In a mower's belt drive, a clutch arm swings on a 16 mm shoulder screw. This part holds the head end of that screw; a second support holds the other end. From the screw's axis, the steel floor lies 38 mm below. The arm's hub runs against the inner face, and a lever on it sweeps 3 mm behind that face, up to 147 mm above the axis. The part also carries the 2 mm sheet guard of the belts on its outer face, by two M6 screws at 125 and 152 mm above the axis. The two supports share up to 700 N across the pivot. 300 a year.

With a lever passing 3 mm behind the plate, no nut fits there. The guard's screws must therefore hold in the plate itself and end flush with it.

That sets the thickness: 6 mm gives an M6 thread one diameter of engagement. The pivot load of about 350 N needs far less.

The outline is laser-cut from S235. It is 48 mm wide at the floor, for the weld, and narrows to a 12 mm radius round the upper guard screw. One plate thus serves both the pivot and the guard. The pivot hole is reamed to 16 mm, since the shoulder screw locates the arm and play here would tilt the idler against its belts. Both guard holes are drilled and tapped after cutting. The post is then welded upright to the floor and powder-coated with the chassis. Plugs keep the powder out of the pivot hole and both threads: a coat of 0.08 mm would narrow the hole by 0.16 mm, and the shoulder screw would no longer enter.

CAD program (build123d, mm):

```python
"""Clutch post. Holds the outer end of the clutch's pivot, and the belt guard.

The plate is drawn flat, with the pivot's axis at the origin and y pointing up; the heights among the constants are from the ground.
"""

import math
from build123d import *

PLATE = 6
HEAVY = 10
FLOOR_Z = 172
CLUTCH_AT = (55, 210)
CLUTCH_ANCHOR = (425, 340)
CLUTCH_PIVOT_D = 16
POST_SCREW_ZS = (335, 362)
TOWER_SCREW_ZS = (376, 400)


def polar(r, angle, about=(0, 0)):
    return (about[0] + r * math.cos(math.radians(angle)), about[1] + r * math.sin(math.radians(angle)))


def heading(a, b):
    return math.degrees(math.atan2(b[1] - a[1], b[0] - a[0]))


def face_of(edges):
    face = Face(Wire(edges))
    return face if face.normal_at().Z > 0 else -face


def tangents(circles):
    """For each run of a string laid anticlockwise round circles (x, y, r), the angle of its outward normal."""
    return [heading(a, b) - 90 + math.degrees(math.asin((a[2] - b[2]) / math.dist(a[:2], b[:2]))) for a, b in zip(circles, circles[1:] + circles[:1])]


def wrap_edges(circles):
    normals, edges = tangents(circles), []
    for k, (x, y, r) in enumerate(circles):
        come, go, following = normals[k - 1], normals[k], circles[(k + 1) % len(circles)]
        if r:
            sweep_angle = (go - come) % 360 if r > 0 else -((come - go) % 360)
            edges.append(Edge.make_three_point_arc(*(polar(r, come + sweep_angle * f, (x, y)) for f in (0, 0.5, 1))))
        edges.append(Edge.make_line(polar(r, go, (x, y)), polar(following[2], go, following[:2])))
    return edges


def wrap(circles):
    """What a string laid anticlockwise round circles (x, y, r) encloses; r = 0 is a corner, and r < 0 presses in from outside."""
    return face_of(wrap_edges([(*c, 0)[:3] for c in circles]))


def holes(points, d, plane=Plane.XY, depth=None):
    """Round holes through a plate that lies on plane; with depth, only so far to each side of it."""
    with Locations(*(plane.location * Pos(*p) for p in points)):
        Cylinder(d / 2, 2 * (depth or 4 * HEAVY), mode=Mode.SUBTRACT)


POST_SCREWS, TOWER_SCREWS = ([(0, z - at[1]) for z in zs] for at, zs in ((CLUTCH_AT, POST_SCREW_ZS), (CLUTCH_ANCHOR, TOWER_SCREW_ZS)))

foot = FLOOR_Z - CLUTCH_AT[1]
with BuildPart() as part:
    extrude(wrap([(-24, foot), (24, foot), (*POST_SCREWS[1], 12)]), PLATE)
    holes([(0, 0)], CLUTCH_PIVOT_D)
    holes(POST_SCREWS, 6)

result = part.part
```
